In the side wall of an 850 °C furnace, a layer of insulation is needed between 50 mm of brick and a 40 mm microporous panel next to the steel, with a gap of 40 mm for it; some 460 W/m² passes through the wall. The space is 862 mm long and 1034 high under the casing's flanges, but one man lowers the pieces through a top opening only 810 long. Four M6 bolts tie the brickwork to the steel and lean a little as the hot wall grows; from the casing's floor and the middle of the wall's length, they cross at 480.5 mm up, 114 to each side, and at 822.5 mm up, 228 to each side. The yearly need is 240 pieces for 120 walls.

Ceramic fibre board suits this layer: it faces about 760 °C behind the brick, and it can be sawn and drilled in the shop. At 0.2 W/m K, 40 mm of it takes 460 x 0.04 / 0.2 = 92 K off the temperature before the microporous panel.

The wall is covered by two boards, each 431 mm long. A single board of 862 mm could not be lowered straight through an opening of 810. A half goes down clear of the wall and is then slid under the flanges, and at about 6 kg one man can handle it. The height of 1027 mm leaves 7 mm under the flanges for that movement.

The bolts lie symmetrically about the joint between the boards. Two through holes therefore serve all four places: the rear board is the front one turned round. The holes are 20 mm, which leaves 7 mm round each bolt for it to lean, and the ring is stuffed with loose fibre.

The part in OpenSCAD (millimetres):

```openscad
// Side board, as it stands in front; the rear one is turned round.
// z = 0 is the casing's floor. y runs to the rear from the board's middle, which is 215.5 in front of the middle of the wall's length.

$fn = 96;

BODY_W = 1000;
BODY_D = 910;
BODY_H = 1040;
BODY_Z0 = 630;
BODY_Z1 = BODY_Z0 + BODY_H;
FRAME_T = 3;
SHEET = 2;
IN_X = BODY_W / 2 - FRAME_T - SHEET;  // inner faces of the sheets
IN_Y = BODY_D - FRAME_T - SHEET;
IN_Z0 = BODY_Z0 + FRAME_T;
FRONT_POST_D = 40;
COLLAR_W = 830;
COLLAR_D = 114;
COLLAR_PROUD = 8;
MORTAR = 1;  // each brick is sawn so much under its pitch; the mortar in the joints is left out
BRICK_L = 228;
BRICK_H = 114;
BRICK_T = 50;
BACKING = 65;  // behind floor and back wall
SIDE_BACKING = IN_X - COLLAR_W / 2;  // behind the side walls
MICRO_T = 40;
SIDE_BOARD = SIDE_BACKING - MICRO_T;
SIDE_BOARD_L = (IN_Y - FRAME_T - FRONT_POST_D) / 2;
BOARD_Z1 = BODY_Z1 - 10;  // 7 under the casing's flanges
COURSES = 7;
ROOM_Y0 = COLLAR_D - COLLAR_PROUD;
ROOM_Z0 = IN_Z0 + BACKING + BRICK_T;
COURSE_ZS = [for (k = [0 : COURSES - 1]) ROOM_Z0 + MORTAR / 2 + (k + 0.5) * BRICK_H];
SIDE_BOARD_YS = [for (k = [1.5, 0.5]) IN_Y - k * SIDE_BOARD_L];
TIE_BOARD_HOLE = 20;
TIE_AT = [26, -34];  // from the middle of its brick

// Tied bricks in front of this board: one behind a half brick, one at the front of the top course
TIED_BRICKS = [
    [ROOM_Y0 + BRICK_H + BRICK_L / 2, COURSE_ZS[3]],
    [ROOM_Y0 + BRICK_L / 2, COURSE_ZS[6]],
];
BOARD_TIES = [for (brick = TIED_BRICKS) brick + TIE_AT - [SIDE_BOARD_YS[0], IN_Z0]];

t = SIDE_BOARD;
eps = 1;

difference() {
    translate([-t / 2, -SIDE_BOARD_L / 2, 0])
        cube([t, SIDE_BOARD_L, BOARD_Z1 - IN_Z0]);
    for (tie = BOARD_TIES)
        translate([0, tie[0], tie[1]])
            rotate([0, 90, 0])
                cylinder(d = TIE_BOARD_HOLE, h = t + 2 * eps, center = true);
}
```
